- Locks a drawer rail to the carriage of a draw-out breaker. One on each side, 6,000 a year.
- Datum: its pivot, a 7 mm stud on the carriage. Sizes in mm; front is towards the operator.
- Rail: 3 thick, in the latch's plane, top edge 8.5 below the pivot, front end 53 in front.
- Its notch has walls 45 and 31 in front, 5.5 and 3.8 deep, leaning 14° and 20° with their feet towards the pivot.
- Unlocked, the rail draws 120 forward; other notches, 8.2 wide, then pass below the latch.
- Load: in a short circuit the rail pulls forward with 5.4 / 2 = 2.7 kN.
- A fixed flange lies 8.5 above the pivot and begins 46 in front. It must bar lifting until the carriage has moved nearly 42 forward.
- Spring: 23 between pins, anchored 33.6 behind and 5.4 above.
- A thumb lifts it at the rail's front end.

2.7 kN must not lift the latch, yet a thumb must. The tooth's faces follow the notch, square to the line to the pivot, so the pull passes through the pivot and has no lifting part.

- **Material.** The rear face bears over about 2.8 mm of height and 3 mm of thickness: 2,700 / (2.8 × 3) = 320 MPa. That is below the 355 MPa of S355. The flat shape is laser-cut; only the spring pin's seat is reamed.
- **Tooth.** It has 0.25 mm of play at each wall. Its underside is sloped so that it lies flat on the rail when the latch is 7° up. Being 13.5 mm long, it bridges the 8.2 mm notches.
- **Back.** It runs 0.5 mm under the flange and ends 8 mm in front of the pivot, so the latch can lift fully after about 41 mm.
- **Nose.** It leaves 10.5 mm above the rail for the thumb.
- **Heel.** Behind the pivot, it meets the rail at 9° and ends the lift.

The model, in FreeCAD:

```python
"""Rail latch. A thumb lifts it under its nose.

Side view: x runs to the rear, y up. The constants count from the breaker's datum, where the pivot is LATCH_AT; the finished piece has its origin at the pivot.
"""

import math

import FreeCAD as App
import Part
from FreeCAD import Vector


def polar(radius, angle):
    return Vector(radius * math.cos(math.radians(angle)), radius * math.sin(math.radians(angle)), 0)


def swung(point, angle):
    return App.Rotation(Vector(0, 0, 1), angle).multVec(point)


def heading(way):
    return math.degrees(math.atan2(way.y, way.x))


PLATE = 3  # steel plates
SIDES = (-1, 1)
PRESS = {3: 2.98, 4: 3.98, 5: 4.98, 6: 5.98, 8: 7.98}  # reamed seats of pressed dowel pins
STUD_D = 7
GUIDE_Z = (87.5, 150.5)
GUIDE_T = 2.5
RAIL_Z = 111
RAIL_H = 40
RAIL_TOP = RAIL_Z + RAIL_H / 2
LATCH_AT, LATCH_LIFT, LATCH_RIDE = Vector(76, 139.5, 0), 9, 7  # let go, its tooth rides flat on the rail and bridges the rail's other notches
LATCH_BACK = (21, 68, GUIDE_Z[1] - GUIDE_T - 0.5)  # from x, to x, top: the fixed flange holds it down until the carriage has moved nearly 42 forward
LATCH_NOTCH = ((31, 14), (45, 20))  # place and lean of the notch's walls: square to the line to the pivot, so that the rail's pull cannot lift it
LATCH_SPRING = (Vector(88, 137, 0), 20)  # its pin, and the way to its anchor


def outline(points, r=0):
    """A polygon with its corners rounded by r; a third number on a corner is its own radius."""
    radii = [p[2] if len(p) > 2 else r for p in points]
    corners = [Vector(p[0], p[1], 0) for p in points]
    bends = []
    for i, (corner, radius) in enumerate(zip(corners, radii)):
        back = (corners[i - 1] - corner).normalize()
        ahead = (corners[(i + 1) % len(corners)] - corner).normalize()
        half = back.getAngle(ahead) / 2
        reach = radius / math.tan(half)
        middle = corner + (back + ahead).normalize() * (radius / math.sin(half) - radius)
        bends.append((corner + back * reach, middle, corner + ahead * reach))
    edges = []
    for bend, following, radius in zip(bends, bends[1:] + bends[:1], radii):
        if radius:
            edges.append(Part.Arc(*bend).toShape())
        edges.append(Part.LineSegment(bend[2], following[0]).toShape())
    return Part.Face(Part.Wire(edges))


def disc(d, at=Vector(0, 0, 0)):
    return Part.Face(Part.Wire(Part.makeCircle(d / 2, at)))


def lever(a, ra, b, rb):
    """Two circles (centre, radius), joined by their two tangents."""
    way, spread = heading(b - a), math.degrees(math.acos((ra - rb) / (b - a).Length))
    return Part.Face(Part.Wire([
        Part.Arc(*[a + polar(ra, way + t) for t in (spread, 180, -spread)]).toShape(),
        Part.LineSegment(a + polar(ra, way - spread), b + polar(rb, way - spread)).toShape(),
        Part.Arc(*[b + polar(rb, way + t) for t in (-spread, 0, spread)]).toShape(),
        Part.LineSegment(b + polar(rb, way + spread), a + polar(ra, way + spread)).toShape(),
    ]))


def blank(faces, t, *openings):
    """A flat piece on z = 0 with its holes."""
    solids = [face.extrude(Vector(0, 0, t)) for face in faces]
    piece = solids[0].multiFuse(solids[1:]).removeSplitter()
    for opening in openings:
        piece = piece.cut(opening.extrude(Vector(0, 0, t)))
    return piece


def latch_notch(play):
    """The notch in the rail, or with some play the latch's tooth."""
    walls = []
    for (y, lean), s in zip(LATCH_NOTCH, SIDES):
        slope, depth = math.tan(math.radians(lean)), (LATCH_AT.x - y) * math.tan(math.radians(LATCH_RIDE)) - play
        walls.append([(y - s * play - 3 * slope, RAIL_TOP + 3, 0), (y - s * play + depth * slope, RAIL_TOP - depth)])
    return outline(walls[0] + walls[1][::-1], 0.4 + play)


(nose, shoulder, top), tooth = LATCH_BACK, LATCH_NOTCH[0][0]
heel = swung(Vector(14, RAIL_TOP - LATCH_AT.y + 4, 0), LATCH_LIFT)  # meets the rail when the latch is lifted
arm = outline([
    (nose, top),
    (nose, top - 6),
    (tooth - 3, top - 6),
    (tooth - 3, RAIL_TOP, 1),
    (shoulder - 18, RAIL_TOP),
    (LATCH_AT.x, LATCH_AT.y - 6),
    (LATCH_AT.x, LATCH_AT.y + 6),
    (shoulder, top),
], 2)
faces = [
    lever(Vector(0, 0, 0), 7, heel, 4),
    arm.translated(LATCH_AT * -1),
    latch_notch(0.25).translated(LATCH_AT * -1),
]

result = blank(faces, PLATE, disc(STUD_D + 0.2), disc(PRESS[3], LATCH_SPRING[0] - LATCH_AT))
Part.show(result)
```
